When a crane lifts this robot, it pulls on a lug outside each side wall of the column. The wall is only 5 mm thick and needs backing from inside.
- Datum: the wall's inner face, and the lug's middle plane, which is vertical.
- The lug is 20 mm thick. Its foot is 95 mm high, and its eye lies 58 mm out from the wall.
- Pull: 8.5 kN straight up on each lug.
- Cross plates stiffen the column 534 mm below and 614 mm above the lug's middle.
- A counterweight runs up and down inside, 35 mm from the wall; it may sway by 3 mm. Its guide shoes come within 9 mm of the wall, but their near edge lies 21.7 mm to one side of the lug's middle plane.
- 120 needed a year.

The pull acts about 60 mm from the wall's middle, so each lug twists the wall with 0.51 kN m. A 5 mm wall alone would dish. A bar along it carries the twist to the cross plates, and the longer side takes 614/1,148 of it, or 0.275 kN m.

A flat bar of 16 x 25 mm, set on edge, has a section modulus of 1,667 mm³. That gives 165 MPa in the bar alone, below the 235 MPa of S235, and the wall welded to it helps. The 25 mm depth leaves 10 mm to the counterweight, or 7 mm when it sways. The guide shoes pass beside the bar: its 16 mm width leaves nearly 14 mm to them, or over 10 mm when they sway.

The bar is sawn 1,144 mm long, 2 mm short of each cross plate, so that it drops in without fitting. It needs no other work.

The model, in build123d:

```python
"""Lug rib. x = 0 is the lug's middle plane, and z = 0 the bar's lower end.
y = 0 is the middle of its depth, so the wall's inner face lies at y = 12.5 or, on the other side of the column, at -12.5."""

from build123d import *

def about(size, middle=0):
    return middle - size / 2, middle + size / 2


DIAPHRAGMS, DIAPHRAGM_T = (220, 1375, 2529), 6
LUG_RIB, LUG_RIB_SPAN = (16, 25), (DIAPHRAGMS[1] + DIAPHRAGM_T + 2, DIAPHRAGMS[2] - 2)  # backs the wall behind each lug


def block(xs, ys, zs, mode=Mode.ADD):
    with Locations(tuple(sum(span) / 2 for span in (xs, ys, zs))):
        Box(*(abs(b - a) for a, b in (xs, ys, zs)), mode=mode)


with BuildPart() as rib:
    block(about(LUG_RIB[0]), about(LUG_RIB[1]), (0, LUG_RIB_SPAN[1] - LUG_RIB_SPAN[0]))

result = rib.part
```
